- Job: the fixed column of a table-mounted robot. It holds the shoulder drive and houses its motor and wiring. 400 a year.
- Datum: shoulder axis at x = y = 0, table at z = 0, rear toward +x.
- Table: M12 bolts at (±100, ±100) with 24 mm washers; 8 mm dowels at (0, ±100).
- Top plate on z = 359: M8 at (124, ±78), (47, ±78), (−33, ±78), (−92, ±25); 6 mm dowels at (82, ±78).
- Under that plate hangs a flange 150 across and 8 deep, then a motor 80 square down to z = 261.
- Connector plate on the rear face, x = 142: 140 wide, z 28 to 266, M4 at y ±63, z 40, 146, 252. Its fittings reach inward within y ±49, z 42 to 234.
- Cable bracket on the same face: M6 at y ±45, z 310 and 347. Cables pass between, y ±24, above z = 321.
- One M4 earth terminal inside.
- Load from the arm: 1640 N m of tilt in any direction, 535 N m about z.
- Indoors, dry.

The brief asks for a tall, hollow column that resists tilt from every side and opens at top and rear. I cast it in A356-T6: at 400 a year a sand pattern pays, and one core forms the room and the flat rear face.

- The column is 242 × 172 mm with 8 mm side walls. The rear wall is 10 mm, since it takes the M4 and M6 threads.
- The foot spreads to 224 mm wide and 22 mm thick, to carry the table bolts outside the column. Flats milled at z = 20 give the washers a true seat.
- Bosses of 9 mm radius run 32 mm down the walls, for 19 mm of M8 thread, and taper out below.
- A 154 mm mouth, 10 mm deep, clears the motor flange by 2 mm all round. Without it, the bosses at x = −33 would leave less than 1 mm.
- Two rear windows pass the connectors and the cables.
- The top and the underside are milled; the column's front and the foot's upper face lean from a parting at y = 0.

CAD program (build123d, mm):

```python
"""Base."""

import math
from build123d import *

def both_sides(*points):
    return [(x, side * y) for x, y in points for side in (1, -1)]


def four(x, y):
    return both_sides((x, y), (-x, y))


def symmetric(*half):
    """The corners (x, y, radius) of an outline, from those of its +y half."""
    return [*half, *((x, -y, r) for x, y, r in reversed(half) if y)]


def box_corners(x0, x1, half_width, radius):
    return symmetric((x1, half_width, radius), (x0, half_width, radius))


def inset(corners, by):
    """An anticlockwise outline with every side moved inward."""
    moved = []
    for before, (x, y, r), after in zip(corners[-1:] + corners, corners, corners[1:] + corners):
        a, b = Vector(before[1] - y, x - before[0]).normalized(), Vector(y - after[1], after[0] - x).normalized()
        step = (a + b) * (by / (1 + a.dot(b)))
        moved.append((x + step.X, y + step.Y, max(r - math.copysign(1, a.cross(b).Z) * by, 1) if r else 0))
    return moved


def rise(run, angle):
    return run * math.tan(math.radians(angle))


PITCH = {3: 0.5, 4: 0.7, 5: 0.8, 6: 1, 8: 1.25, 10: 1.5, 12: 1.75}
TAP_DRILL = {3: 2.5, 4: 3.3, 5: 4.2, 6: 5, 8: 6.8, 10: 8.5, 12: 10.2}
DOWEL_D = 6
DOWEL_DEPTH = 9
BASE_H, BASE_FRONT, BASE_REAR, BASE_HALF, BASE_CHAMFER = 359, -100, 142, 86, 44
BASE_WALL, BASE_REAR_WALL, BASE_FLOOR = 8, 10, 12
FOOT_FRONT, FOOT_HALF, FOOT_T, FOOT_R = -122, 112, 22, 15
FOOT_BOLTS, FOOT_HOLE = four(100, 100), 14  # four M12 socket screws on a 200 square hold it to the table
FOOT_SEAT, FOOT_SEAT_Z, FOOT_SEAT_CUTTER = 26, 20, 80  # a bare milled flat for each bolt's hard 24 washer; a side cutter comes in from the foot's edge
FOOT_SEATS = [(x, y + math.copysign(FOOT_SEAT_CUTTER - FOOT_SEAT, y) / 2) for x, y in FOOT_BOLTS]
FOOT_DOWELS, FOOT_DOWEL_D = both_sides((0, 100)), 8  # two 8 H7 table dowels
COLUMN = symmetric((BASE_REAR, BASE_HALF, 0), (BASE_FRONT + BASE_CHAMFER, BASE_HALF, 3), (BASE_FRONT, BASE_HALF - BASE_CHAMFER, 3))
FOOT_LEAN = rise(FOOT_HALF, 1)
CAST_FOOT = symmetric((BASE_REAR, FOOT_HALF, 0), (FOOT_FRONT + FOOT_LEAN, FOOT_HALF, FOOT_R), (FOOT_FRONT, 0, 0))
CAST_COLUMN = symmetric(*COLUMN[:3], (BASE_FRONT - rise(BASE_HALF - BASE_CHAMFER, 1), 0, 0))
TOP_SCREWS, TOP_THREAD, TOP_BOSS_R, TOP_BOSS_H = both_sides((124, 78), (47, 78), (-33, 78), (-92, 25)), 19, 9, 32
TOP_DOWELS = both_sides((82, 78))
MOUTH_D, MOUTH_DEPTH = 154, 10  # milled clear of the J1 motor flange's rim
SERVICE_WINDOW, DUCT_WINDOW = box_corners(38, 256, 54, 10), box_corners(308, BASE_H + 8, 25, 6)  # as (z, y)
CONNECTOR_Z = 28
CONNECTOR_SCREWS = [(side * 63, y) for y in (12, 118, 224) for side in (1, -1)]
BASE_EARTH = (100, -62)
BRACKET_SCREWS = both_sides((-49, 45), (-12, 45))
REAR_FACE = Plane((BASE_REAR, 0, CONNECTOR_Z), x_dir=(0, 1, 0), z_dir=(1, 0, 0)).location
UP, DOWN = (Align.CENTER, Align.CENTER, Align.MIN), (Align.CENTER, Align.CENTER, Align.MAX)


def outline(corners, plane=Plane.XY):
    """A polygon with the radius given at each corner."""
    with BuildSketch(plane) as sketch:
        Polygon(*(corner[:2] for corner in corners), align=None)
        for x, y, *radius in corners:
            if radius and radius[0]:
                fillet(sketch.vertices().sort_by_distance((x, y, 0))[0], radius[0])
    return sketch.sketch


def level(z):
    return Plane.XY.offset(z)


def facing_x(x):
    """The plane square to the x axis whose sketch coordinates are (z, y)."""
    return Plane((x, 0, 0), x_dir=(0, 0, 1), z_dir=(-1, 0, 0))


def at(points, z=0, under=False):
    """Places on a face that looks up, or down."""
    return [Location((x, y, z), (180 * under, 0, 0)) for x, y in points]


def drill_depth(size, thread):
    return thread + 3 * PITCH[size]


def blind(d, depth):
    """A drilled hole with its point, at the current places."""
    Cylinder(d / 2, depth, align=DOWN, mode=Mode.SUBTRACT)
    with Locations((0, 0, -depth)):
        Cone(0, d / 2, rise(d / 2, 31), align=DOWN, mode=Mode.SUBTRACT)


def tapped(size, thread):
    """A blind tapped hole at the current places."""
    Cylinder(size / 2, thread, align=DOWN, mode=Mode.SUBTRACT)
    blind(TAP_DRILL[size], drill_depth(size, thread))


def bored(d, depth, lead_in=0):
    """A flat-bottomed bore at the current places."""
    Cylinder(d / 2, depth, align=DOWN, mode=Mode.SUBTRACT)
    if lead_in:
        Cone(d / 2 - lead_in, d / 2 + lead_in, 2 * lead_in, align=DOWN, mode=Mode.SUBTRACT)


def base_outside(stock=0):
    """Column and foot, parted at y = 0; the stock lies on the top and the underside."""
    with BuildPart() as body:
        extrude(outline(CAST_FOOT, level(-stock)), 2 * FOOT_T + stock)
        section = [(-FOOT_HALF, -stock), (FOOT_HALF, -stock), (FOOT_HALF, FOOT_T - FOOT_LEAN / 4), (0, FOOT_T + 3 * FOOT_LEAN / 4), (-FOOT_HALF, FOOT_T - FOOT_LEAN / 4)]
        extrude(outline(section, Plane.YZ), BASE_REAR, both=True, mode=Mode.INTERSECT)
        extrude(outline(CAST_COLUMN), BASE_H + stock)
        root = body.edges().filter_by(lambda e: abs(e.center().Z - FOOT_T) < 2 and abs(e.center().Y) < BASE_HALF + 1 and BASE_FRONT - 2 < e.center().X < BASE_REAR - 1)
        fillet(root.filter_by(lambda e: abs(e.center().Y) > 1), 3)
    return body.part


def base_core(past=1):
    """The room in the base, with its three openings."""
    inner = [(min(x, BASE_REAR - BASE_REAR_WALL), y, 8) for x, y, _ in inset(COLUMN, BASE_WALL)]
    with BuildPart() as core:
        extrude(outline(inner, level(BASE_FLOOR)), BASE_H + past - BASE_FLOOR)
        fillet(core.edges().group_by(Axis.Z)[0], 5)
        with Locations(at(TOP_SCREWS + TOP_DOWELS, BASE_H - TOP_BOSS_H)):
            Cylinder(TOP_BOSS_R, TOP_BOSS_H + past, align=UP, mode=Mode.SUBTRACT)
            Cone(2, TOP_BOSS_R, TOP_BOSS_H, align=DOWN, mode=Mode.SUBTRACT)
        for window in (SERVICE_WINDOW, DUCT_WINDOW):
            extrude(outline(window, facing_x(BASE_REAR + past)), BASE_REAR_WALL + past)
    return core.part


def bracket_screws(z0, out):
    return [Pos(BASE_REAR + out, y, z0 + z) * Rot(0, 90, 0) for z, y in BRACKET_SCREWS]


with BuildPart() as base:
    add(base_outside())
    add(base_core(), mode=Mode.SUBTRACT)
    with Locations(at(TOP_SCREWS, BASE_H)):
        tapped(8, TOP_THREAD)
    with Locations(at(TOP_DOWELS, BASE_H)):
        blind(DOWEL_D, DOWEL_DEPTH + 2)
    with Locations(at([(0, 0)], BASE_H)):
        bored(MOUTH_D, MOUTH_DEPTH)
    with Locations(at(FOOT_BOLTS, under=True)):
        bored(FOOT_HOLE, FOOT_T + 2)
    with Locations(at(FOOT_SEATS, FOOT_SEAT_Z)):
        Cylinder(FOOT_SEAT_CUTTER / 2, FOOT_T, align=UP, mode=Mode.SUBTRACT)
    with Locations(at(FOOT_DOWELS, under=True)):
        bored(FOOT_DOWEL_D, FOOT_T + 2)
    with Locations(at([BASE_EARTH], under=True)):
        bored(4, BASE_FLOOR + 1)
    with Locations([REAR_FACE * place for place in at(CONNECTOR_SCREWS)]):
        bored(4, BASE_REAR_WALL + 1)
    with Locations(bracket_screws(BASE_H, 0)):
        bored(6, BASE_REAR_WALL + 1)

result = base.part
```
